Below each rear motor of a spraying drone hangs a spray head of about 0.4 kg on a rubber mount, and this part ties the mount to the arm. Positions are inboard of the motor's axis and below the tube's axis. Two M5 clamp screws, already in the arm, lie 42 and 4 mm inboard and 37 mm below; their flat seat is 8 mm to one side of the arm's middle plane. The mount's top must sit in the middle plane, 18 mm inboard and 66 mm below, with its axis leaning 12 degrees outward. It is 25 mm in diameter and has an M6 stud, whose nut needs a spanner. Pesticide drips on the part, and the rotor shakes it. Make 8,000 a year.

The existing clamp screws can carry the bracket, so it needs no fixings of its own on the arm. I stamp it from 2 mm stainless 304, which stands the pesticide, and bend it once.

The upright cheek lies flat on the clamp's seat, and the shelf below it takes the mount. The 12 degree lean needs no second bend: the cheek's two 5.5 mm holes are punched on a line tilted 12 degrees to the shelf, so the shelf leans once the screws are in.

The shelf is 32 mm wide, which backs the 25 mm mount along the arm, and it has a 6.4 mm hole for the stud. That hole is 8 mm from the cheek. With an inside bend radius of 2 mm, the M6 nut still sits on flat metal. The cheek widens toward its screws, and its free corners there are rounded to 4 mm.

The model, in build123d:

```python
"""Stalk bracket.

The origin is the middle of the mount's top, 18 inboard of the motor's axis and 66 below the tube's.
z runs up the mount's axis, which leans 12 degrees so that its lower end points outward; x runs outward along the shelf.
"""

import math
from build123d import *

SEAT_EAR = 8
SEAT_CLAMP_X, SEAT_CLAMP_Z = [-42, -4, 34], -37
STALK_AT, STALK_LEAN = (-18, 0, -66), 12
STALK_SHEET, STALK_BEND = 2, 2
CUT = Mode.SUBTRACT
SIDE = Plane.XZ  # sketch in x and z; heights run toward -y
END = Plane.YZ  # sketch in y and z; heights run along x


def tan(angle):
    return math.tan(math.radians(angle))


def outline(corners):
    """A flat face through corners (x, y) or (x, y, radius)."""
    points = [Vector(*c[:2]) for c in corners]
    if sum(a.cross(b).Z for a, b in zip(points, points[1:] + points[:1])) < 0:
        return outline(corners[::-1])
    turns = []
    for k, (corner, p) in enumerate(zip(corners, points)):
        if len(corner) < 3 or not corner[2]:
            turns.append([p])
            continue
        back, on = (points[k - 1] - p).normalized(), (points[(k + 1) % len(points)] - p).normalized()
        half = math.acos(back.dot(on)) / 2
        reach = corner[2] / math.tan(half)
        turns.append([p + back * reach, p + (back + on).normalized() * (corner[2] / math.sin(half) - corner[2]), p + on * reach])
    edges = []
    for turn, following in zip(turns, turns[1:] + turns[:1]):
        if len(turn) == 3:
            edges.append(Edge.make_three_point_arc(*turn))
        if (following[0] - turn[-1]).length > 1e-6:
            edges.append(Edge.make_line(turn[-1], following[0]))
    return Face(Wire(edges))


def prism(face, z0, z1, draft=0, on=Plane.XY, mode=Mode.ADD):
    """Extrudes a face from height z0 to z1 over a plane; with draft it narrows toward z1."""
    solid = extrude(face, amount=abs(z1 - z0), dir=(0, 0, 1), taper=draft, mode=Mode.PRIVATE)
    add(on * Pos(0, 0, z0) * (solid if z1 > z0 else solid.mirror(Plane.XY)), mode=mode)


def rounds(d, z0, z1, at=((0, 0),), draft=0, on=Plane.XY, mode=Mode.ADD):
    """Round bosses of diameter d at z0; with draft they narrow toward z1."""
    high, solids = abs(z1 - z0), []
    for x, y in at:
        foot = Plane((x, y, z0), z_dir=(0, 0, z1 - z0))
        solids.append(on * (Solid.make_cone(d / 2, d / 2 - high * tan(draft), high, foot) if draft else Solid.make_cylinder(d / 2, high, foot)))
    add(solids, mode=mode)


def holes(d, z0, z1, at=((0, 0),), draft=0, on=Plane.XY):
    rounds(d, z0, z1, at, draft, on, CUT)


SEAT_CLAMPS = [(x, SEAT_CLAMP_Z) for x in SEAT_CLAMP_X]
STALK_PLACE = Pos(STALK_AT) * Rot(0, -STALK_LEAN, 0)
STALK_BOLTS = [((v := (STALK_PLACE.inverse() * Pos(x, 0, z)).position).X, v.Z) for x, z in SEAT_CLAMPS[:2]]
STALK_CHEEK = [(16, 8), (26, 20, 4), (27.5, 29.5, 4), (-24, 40.5, 4), (-25, 28, 4), (-16, 8)]
STALK_LIP = 15

t = STALK_SHEET
with BuildPart() as bracket:
    prism(outline([(STALK_LIP, 0), (STALK_LIP, t), (-SEAT_EAR, t, STALK_BEND), (-SEAT_EAR, 8), (-SEAT_EAR - t, 8), (-SEAT_EAR - t, 0, STALK_BEND + t)]), -16, 16, on=END)
    prism(outline(STALK_CHEEK), SEAT_EAR, SEAT_EAR + t, on=SIDE)
    holes(5.5, SEAT_EAR, SEAT_EAR + t, STALK_BOLTS, on=SIDE)
    holes(6.4, 0, t)

result = bracket.part
```
